- Links an exoskeleton's left ankle joint, outside the ankle, to a foot plate inside the wearer's shoe.
- Datum: ankle axis, in the joint's middle plane. The foot's centre line is 49 mm inward.
- Joint: 5.1 mm between thrust washers; a 10 mm pin that turns with this part.
- Travel: 25 degrees toes down, 15 up. Toe stop: a screw end 20 mm ahead of the axis and 6 above. Heel stop: the clevis roof, 13 above, back to 30 behind.
- An 11 mm sprung ball presses down 20 mm behind the axis.
- Foot plate: top face 70 mm below the axis. Six M4 screws, 10 mm either side of the centre line, at 110 and 16 ahead and 5 behind.
- Shoe: 37 mm from centre line to its outer wall.
- Load: 1,000 N, at mid-foot or 130 mm ahead.
- Sweat; 60 a year.

Outside the ankle the part must stand 49 mm from the foot's centre, but inside the shoe only 37 mm is free. So the plate steps in by 16 mm below the joint, through two 50 degree bends, and its outer face ends 35.5 mm from the centre line. A third bend turns it under the foot.

With 1,000 N at mid-foot the top sees 49 N m. At 58 × 5 mm that is 49,000 / (58 × 5² / 6) = 203 MPa. Load at the ball of the foot puts 1,000 × 130 / 20 = 6.5 kN on the toe stop. On the lobe, 15 mm in radius and 5 mm thick, contact reaches about 1,800 MPa, which would dent soft plate. Hence 420 stainless: laser-cut, bent at 7.5 mm radius while soft, then hardened and tempered. Rolled plate varies by more than the 0.1 mm of play that the joint leaves, and hardening warps it. So the blank is cut from 6 mm plate ground to 5.4 mm, and last the head is ground to 5 mm thick and the pin's bore to 9.96 mm. Below the head the spare 0.4 mm stays; the shoe has room for it.

The blank's edge does the rest: the lobe in front, a shoulder for the ball behind, and a horn that meets the clevis roof. The tread is 45 mm wide and reaches 136 mm ahead, to back the foot plate.

The part in CadQuery (millimetres):

```python
"""Left foot bracket. The origin is on its outer face, 12 mm above the ankle axis; x runs down, y forward and z inward."""

from math import cos, radians, sin, tan
import cadquery as cq

ANKLE_RANGE = (-25, 15)
PRESS = 0.02
ANKLE_H = 90
ANKLE_X = (-28, 30)
ANKLE_ROOF = 13
ANKLE_PIN = 10
ANKLE_SHAFT = ANKLE_PIN - 0.02
ANKLE_ARM = 20
HEEL_BALL = 11
TOE_STOP = 6
LOBE_R = 15
STIRRUP_T, STIRRUP_HEAD, STIRRUP_R, STIRRUP_Y, SOLE_T, FOOT_IN = 5, 12, 7.5, (-44, 14), 16, 49
JOGGLE_AT, JOGGLE, JOGGLE_ANGLE = 18, 16, 50  # under the ankle bone the bracket steps in to the foot plate's edge
TREAD_X, TREAD_ROOT, TREAD_TIP = (-24, 21), -90, -136  # its tread backs the foot plate to beyond the ball of the foot
INSOLE_T = 4
INSOLE_HOLES = [(x, y) for x in (-10, 10) for y in (-110, -16, 5)]


def outline(*corners):
    """A closed wire through corners (x, y) or (x, y, radius)."""
    points, ends = [cq.Vector(*c[:2]) for c in corners], []
    for k, (p, c) in enumerate(zip(points, corners)):
        a, b = (points[k - 1] - p).normalized(), (points[(k + 1) % len(points)] - p).normalized()
        r = c[2] if c[2:] else 0
        half = a.getAngle(b) / 2
        ends.append((p + a * (r / tan(half)), p + (a + b).normalized() * (r / sin(half) - r), p + b * (r / tan(half))) if r else (p,))
    wire = cq.Workplane("XY").moveTo(ends[-1][-1].x, ends[-1][-1].y)
    for here in ends:
        wire = wire.lineTo(here[0].x, here[0].y)
        if here[1:]:
            wire = wire.threePointArc(here[1].toTuple()[:2], here[2].toTuple()[:2])
    return wire.close()


def bend_centre(r, angle, t):
    return r + t if angle > 0 else -r


def round_bend(r, angle, t):
    """From a bend's start to its end; a negative angle bends downward."""
    centre = bend_centre(r, angle, t)
    return cq.Location((0, 0, centre)) * cq.Location((0, 0, 0), (0, 1, 0), -angle) * cq.Location((0, 0, -centre))


def stages(path, t):
    """A path is flat lengths and bends (inner radius, angle) in turn. Gives for each its start in the blank, its length there and its place."""
    x, at, out = 0, cq.Location(), []
    for step in path:
        if isinstance(step, tuple):
            r, angle = step
            length, move = radians(abs(angle)) * (r + k_factor(r, t) * t), round_bend(r, angle, t)
        else:
            length, move = step, cq.Location((step, 0, 0))
        out.append((x, length, at))
        x, at = x + length, at * move
    return out + [(x, 0, at)]


def starts(path, t):
    return [x for x, _, _ in stages(path, t)]


def k_factor(r, t):
    return 0.38 if r <= t else 0.43 if r <= 3 * t else 0.5


def folded(blank, t, path):
    """A blank that lies along x, bent along the path."""

    def across(x):
        line = cq.Edge.makeLine(cq.Vector(x, -999, t / 2), cq.Vector(x, 999, t / 2))
        ys = [v.Y for v in line.intersect(blank.val()).Vertices()]
        return min(ys), max(ys)

    part = cq.Workplane("XY")
    for step, (x, length, at) in zip(path, stages(path, t)):
        if not isinstance(step, tuple):
            strip = cq.Workplane("XY").box(length, 1998, 4 * t, centered=(False, True, True)).translate((x, 0, 0))
            flat = blank.intersect(strip).translate((-x, 0, 0))
            part = part.union(flat.val().moved(at))
            continue
        r, angle = step
        cuts = [across(x + length * k / 12) for k in range(13)]
        y0, y1 = cuts[0]
        if all(abs(a - y0) + abs(b - y1) < 1e-3 for a, b in cuts):
            centre = bend_centre(r, angle, t)
            bend = (
                cq.Workplane("YZ")
                .polyline([(y0, 0), (y1, 0), (y1, t), (y0, t)])
                .close()
                .revolve(abs(angle), (0, centre), (-angle, centre))
            )
            part = part.union(bend.val().moved(at))
        else:
            wires = [
                cq.Wire.makePolygon([cq.Vector(0, y, z) for y, z in ((a, 0), (b, 0), (b, t), (a, t))], close=True)
                .moved(at * round_bend(r, angle * k / 12, t) if k else at)
                for k, (a, b) in enumerate(cuts)
            ]
            part = part.union(cq.Solid.makeLoft(wires))
    return part


ANKLE_MID = sum(ANKLE_RANGE) / 2  # here the bracket's shoulder is square to the spring
TREAD_BEND = FOOT_IN - STIRRUP_T / 2 - JOGGLE - STIRRUP_R  # from the foot's centre line to the bracket's last bend
INSOLE_SCREWS = [(TREAD_BEND - x, -y) for x, y in INSOLE_HOLES]


def tread(gap=0):
    """The corners of the bracket where it lies on the foot plate: x outward, y backward."""
    inner, outer, tip = TREAD_X[0] - gap, TREAD_X[1] + gap, TREAD_TIP - gap
    return [(inner, STIRRUP_Y[1] + gap, 8), (inner, tip, 10), (outer, tip, 10), (outer, TREAD_ROOT - 7 - gap, 9)]


def flat_foot_bracket():
    """From the top of its head down, in to the shoe's side, and on over the foot plate. The lobe meets the stop screw, the shoulder carries
    the spring's ball, and the horn behind that meets the clevis's roof"""
    a, arcs = radians(JOGGLE_ANGLE), 2 * STIRRUP_R + STIRRUP_T
    slope = (JOGGLE - arcs * (1 - cos(a))) / sin(a)
    upright = ANKLE_H - JOGGLE_AT - arcs * sin(a) - slope * cos(a) - STIRRUP_R - STIRRUP_T - INSOLE_T - SOLE_T
    path = [STIRRUP_HEAD + JOGGLE_AT, (STIRRUP_R, JOGGLE_ANGLE), slope, (STIRRUP_R, -JOGGLE_ANGLE), upright, (STIRRUP_R, 90), TREAD_BEND - TREAD_X[0]]
    (down, up), (front, rear), s = ANKLE_RANGE, STIRRUP_Y, starts(path, STIRRUP_T)

    def at(angle, x, y, r=0):
        """The place in the blank of what lies x behind the ankle axis and y above it in the joint, when the foot is at that angle."""
        turn = radians(angle)
        return STIRRUP_HEAD - x * sin(turn) - y * cos(turn), y * sin(turn) - x * cos(turn), r

    blank = outline(
        at(ANKLE_MID, 0, -HEEL_BALL / 2),
        at(ANKLE_MID, 28, -HEEL_BALL / 2, 2),
        at(down, ANKLE_X[1] - 3.5, ANKLE_ROOF),
        at(down, ANKLE_X[1] + 1, ANKLE_ROOF, 1),
        at(ANKLE_MID, 34, -12, 4),
        at(0, rear, 2 - JOGGLE_AT, 1.5),
        *[(s[6] + TREAD_BEND - x, -y, r) for x, y, r in tread()],
        (s[6], -TREAD_ROOT),
        (s[4] + 4, -front, 12),
        at(0, front, 4 - JOGGLE_AT, 6),
        at(0, -26, -3),
        at(0, 0, -3),
    ).extrude(STIRRUP_T)
    for centre, r in ((at(0, 0, 0), STIRRUP_HEAD), (at(up, -ANKLE_ARM, TOE_STOP - LOBE_R), LOBE_R)):
        blank = blank.union(cq.Workplane("XY").moveTo(*centre[:2]).circle(r).extrude(STIRRUP_T))
    return blank, STIRRUP_T, path


def make_left_foot_bracket():
    blank, t, path = flat_foot_bracket()
    shaft = cq.Workplane("XY").moveTo(STIRRUP_HEAD, 0).circle((ANKLE_SHAFT - PRESS) / 2).extrude(t)
    screws = cq.Workplane(cq.Plane(stages(path, t)[-2][2])).pushPoints(INSOLE_SCREWS).circle(4 / 2).extrude(t)
    return folded(blank, t, path).cut(shaft).cut(screws)


result = make_left_foot_bracket()
```
